A key lock on a server case's door turns a flat cam, and the cam needs something fixed to catch behind. That catch is your part; 3,000 a year.

Measure from the front face of the case's front panel, 1 mm steel. The cam is 2 mm thick and 12 mm wide with a round end. It swings in a plane parallel to the panel, between 4.5 and 6.5 mm in front of it. The lock's axis is 21 mm below yours, and the cam's tip reaches 15.5 mm from that axis. The shut door's inner face is 14 mm in front of the panel.

An M4 screw comes through the panel from behind on your axis, with about 6 mm of thread to spare. The door may be tugged with 100 N, and the cam should find its place even when the door isn't pressed fully home.

A round catch needs no alignment when its screw is tightened, so this is a turned mushroom: an 8 mm neck, 7 mm long, under an 18 mm head 3 mm thick. It ends 10 mm from the panel, 4 mm short of the door.

The head's underside sits 0.5 mm in front of the cam. The cam's tip passes 3.5 mm behind the head's edge and stops 1.5 mm short of the neck. A 1 mm chamfer on the underside's rim draws the cam in if the door stands slightly proud.

The tug acts off-centre, at most 8 mm from the axis, and pries about the neck's edge. The screw sees 100 × (8 + 4) / 4 = 300 N, or 34 MPa on an M4 thread.

Free-cutting steel 11SMnPb30 suits turning from bar, with the M4 thread cut in the same chucking. Zinc plating protects it.

The part in OpenSCAD (millimetres):

```openscad
// Keeper. The neck's end lies at z = 0.

$fn = 96;

KEEPER_NECK = [8, 7];       // diameter, length
KEEPER_HEAD = [18, 3];      // diameter, length
KEEPER_LEAD = 1;            // chamfer that draws the cam behind the head
HEAD_CHAMFER = 0.3;
HOLE_D = 4;                 // tapped M4

eps = 0.01;

module neck() {
    cylinder(d = KEEPER_NECK[0], h = KEEPER_NECK[1] + eps);
}

module head() {
    r = KEEPER_HEAD[0] / 2;
    h = KEEPER_HEAD[1];
    translate([0, 0, KEEPER_NECK[1]])
        rotate_extrude()
            polygon([
                [0, 0],
                [r - KEEPER_LEAD, 0],
                [r, KEEPER_LEAD],
                [r, h - HEAD_CHAMFER],
                [r - HEAD_CHAMFER, h],
                [0, h]
            ]);
}

module keeper() {
    difference() {
        union() {
            neck();
            head();
        }
        translate([0, 0, -eps])
            cylinder(d = HOLE_D, h = KEEPER_NECK[1] + KEEPER_HEAD[1] + 2 * eps);
    }
}

keeper();
```
